A drone's motor controller board loses up to 23 W, much of it in twelve transistors on its upper face. Design the part that carries this heat to the air, which flows along x. Datum: centre of the board's upper face, mm.

- Transistors: 5 x 6, 1 high, at x = ±2.9, ±8.7, ±21.4 and y = ±14.7. A soft thermal pad fills 0.5 above them.
- M3 screws at (±15.25, ±15.25) pass through and press the part down. Grommets round them end 1.5 above the board.
- A socket 2.9 high covers x = 21.3 to 25.5, y = -8.5 to 1.5. Low chips fill the middle.
- Four spacers, 6 in diameter, stand on the part round the screws and carry a second board. Its sockets hang to 8.6 above the spacers' feet.
- Yearly need: 1,000. It must weigh little.

The section can be the same all along x, with fins in line with the air. That makes it an extrusion: 6063-T6, sawn to 48 mm, drilled and anodised black. A year's need is only about 50 m of profile.

Two flat rails, 2 mm thick, lie over the transistor rows from y = 10.3 to 18.2 on each side. The 48 mm length covers the outermost transistors, which end at x = 23.9. The rails sit 1.5 mm above the board. Between them the underside is raised by 1.8 mm, so it passes 0.4 mm over the socket.

Eight fins stand on the 1.5 mm base, 1 mm thick and 5 mm high at 3.2 mm pitch. The outermost ends at y = 11.7, and the spacers begin at 12.25, so both fit. The fin tips are 6.3 mm above the spacers' feet, 2.3 mm below the hanging sockets. Four 3.2 mm holes take the screws. Corners are rounded by 0.4 mm for the die.

The part in CadQuery (millimetres):

```python
"""Heat sink. An extruded profile with its fins along the flight path; the stack's nuts press it onto the gap pads.

z = 0 is the underside of the rails, 1.5 mm above the board's upper face."""

import cadquery as cq

ROTORS = [("front left", 1, 1, -1, 10), ("front right", 1, -1, 1, 56), ("rear right", -1, -1, -1, 3), ("rear left", -1, 1, 1, 73)]
M3_CLEAR = 3.2
STACK = 30.5  # the standard square of FPV boards, M3
STACK_HOLES = [(sx * STACK / 2, sy * STACK / 2) for _, sx, sy, _, _ in ROTORS]
SINK_L, SINK_RAIL_Y, SINK_RAIL_T = 48, (10.3, 18.2), 2  # its two rails lie on the transistors
SINK_RELIEF, SINK_BASE_T = 1.8, 1.5  # the middle clears the chips and the harness socket
SINK_FINS, SINK_FIN_T, SINK_FIN_H, SINK_PITCH, SINK_R = 8, 1, 5, 3.2, 0.4

top = SINK_RELIEF + SINK_BASE_T
on_floor = (True, True, False)
rails = cq.Workplane("XY").box(SINK_L, 2 * SINK_RAIL_Y[1], SINK_RAIL_T, centered=on_floor)
base = cq.Workplane("XY").box(SINK_L, (SINK_FINS - 1) * SINK_PITCH + SINK_FIN_T, top, centered=on_floor)
fins = (
    cq.Workplane("XY")
    .rarray(1, SINK_PITCH, 1, SINK_FINS)
    .box(SINK_L, SINK_FIN_T, top + SINK_FIN_H, centered=on_floor)
)
relief = cq.Workplane("XY").box(SINK_L, 2 * SINK_RAIL_Y[0], SINK_RELIEF, centered=on_floor)

sink = rails.union(base).union(fins).cut(relief).edges("|X").fillet(SINK_R)
sink = (
    sink.copyWorkplane(cq.Workplane("XY", origin=(0, 0, SINK_RAIL_T)))
    .pushPoints(STACK_HOLES)
    .hole(M3_CLEAR)
)

result = sink
```
